Lid for the round base of a show robot. It is the largest surface that visitors look down on, it should be white, and it gets splashed. Origin at the waist's axis, x ahead.

It lies on a metal plate 537 mm across, which carries the load. The drum's wall around it is 540 across. The plate has M4 threads at radius 252, six from 30°, and four more at (±78, ±72), where posts for the waist's cover stand on the lid. That cover is 275 × 240.

These must pass or stay clear:
- a gear 154 across, already fitted, and limit switches out to radius 84;
- a pinion 54 across at x = 100, and its motor's screw heads, 7.6 across, at x = 85 and 115, y = 35 and -13;
- two M4 stud ends that stand 4 mm out of the plate, at x = 72 and 128, y = 0.

An arm may come to rest on it. Five a year.

Since the plate below carries the load, the lid only has to look good and shed water. White ABS sheet is coloured right through, so scratches don't show as they would in paint. I take it 5 mm thick and have it routed and countersunk, not laser cut: a laser melts and chars ABS, and the fumes are poisonous.

It is 546 mm across, so it covers the drum wall's edge by 3 mm all round. Six countersunk screws leave nothing standing up near the rim. The 5 mm thickness holds their heads with plain hole left below. Four 4.5 mm holes pass the studs of the cover's posts.

The middle hole is 180 mm, so the lid drops over the fitted gear and clears the switches. A bay of 78 × 86 mm joins it ahead, for the pinion, the motor's screw heads, which reach y = 38.8, and the front stud end, which reaches x = 130. The bay ends at x = 133, still under the cover, whose edge is at 137.5, so no opening shows.

The model, in build123d:

```python
"""Deck."""

import math
from functools import cache
from build123d import *

CLEAR = {1.6: 1.8, 2: 2.4, 3: 3.4, 4: 4.5, 5: 5.5, 6: 6.6}
SUNK_HEAD = 2.24  # ISO 10642 head, in diameters
DECK_R = 273
DECK_T = 5
DECK_SCREW_R, DECK_SCREWS = 252, 6
PLINTH_POSTS = (156, 144)
DECK_HOLE = 180
WAIST_MODULE = 2
WAIST_TEETH = 75
PINION_TEETH = 25
WAIST_CENTRES = WAIST_MODULE * (WAIST_TEETH + PINION_TEETH) / 2
UP = (0, 0, 1)
AHEAD = (1, 0, 0)
LEFT = (0, 1, 0)


def at(x=0, y=0, z=0, up=UP, ahead=None):
    """A place whose z points up and whose x points ahead."""
    return Plane((x, y, z), ahead or (LEFT if abs(up[0]) == 1 else AHEAD), up).location


def polar(r, angle):
    return r * math.cos(math.radians(angle)), r * math.sin(math.radians(angle))


def corners(size, centre=(0, 0)):
    return [(centre[0] + x * size[0] / 2, centre[1] + y * size[1] / 2) for x in (-1, 1) for y in (-1, 1)]


def ring_of(diameter, count, start=0):
    return [polar(diameter / 2, start + 360 * k / count) for k in range(count)]


def outline(points):
    """A face through (x, y) corners; a third number rounds the corner, or chamfers it if negative."""
    edges, ends = [], []
    for k, point in enumerate(points):
        here = Vector(*point[:2])
        back, on = ((Vector(*points[(k + step) % len(points)][:2]) - here).normalized() for step in (-1, 1))
        size, half = (point[2] if len(point) > 2 else 0), math.radians(back.get_angle(on)) / 2
        cut = size / math.tan(half) if size > 0 else -size
        ends.append((here + back * cut, here + on * cut))
        if size > 0:
            edges.append(Edge.make_three_point_arc(ends[-1][0], here + (back + on).normalized() * (size / math.sin(half) - size), ends[-1][1]))
        elif size < 0:
            edges.append(Edge.make_line(*ends[-1]))
    edges += [Edge.make_line(a[1], b[0]) for a, b in zip(ends, ends[1:] + ends[:1]) if (a[1] - b[0]).length > 1e-6]
    face = Face(Wire(edges))
    return face if face.normal_at().Z > 0 else -face


def section(profile):
    """The half section of a turned piece, from (radius, z) corners."""
    return Plane.XZ * outline(profile)


def drill_point(r):
    return r / math.tan(math.radians(59))


def drilled(d, depth, blind=False):
    """A hole down from each of the current places."""
    add(Solid.revolve(section([(0, 0), (d / 2, 0), (d / 2, -depth), (0, -depth - blind * drill_point(d / 2))]), 360, Axis.Z), mode=Mode.SUBTRACT)


def countersunk(d, depth):
    head, hole = SUNK_HEAD * d / 2, CLEAR[d] / 2
    add(Solid.revolve(section([(0, 0), (head, 0), (hole, hole - head), (hole, -depth), (0, -depth)]), 360, Axis.Z), mode=Mode.SUBTRACT)


def spots(points, z=0, up=UP):
    return Locations(*[at(x, y, z, up) for x, y in points])


@cache
def make_deck():
    """The drum's white lid."""
    with BuildPart() as deck:
        with BuildSketch():
            Circle(DECK_R)
            Circle(DECK_HOLE / 2, mode=Mode.SUBTRACT)
            with Locations((WAIST_CENTRES - 6, 0)):  # room for the pinion
                RectangleRounded(78, 86, 6, mode=Mode.SUBTRACT)
        extrude(amount=DECK_T)
        with spots(corners(PLINTH_POSTS), DECK_T):
            drilled(CLEAR[4], DECK_T)
        with spots(ring_of(2 * DECK_SCREW_R, DECK_SCREWS, 30), DECK_T):
            countersunk(4, DECK_T)
    return deck.part


result = make_deck()
```
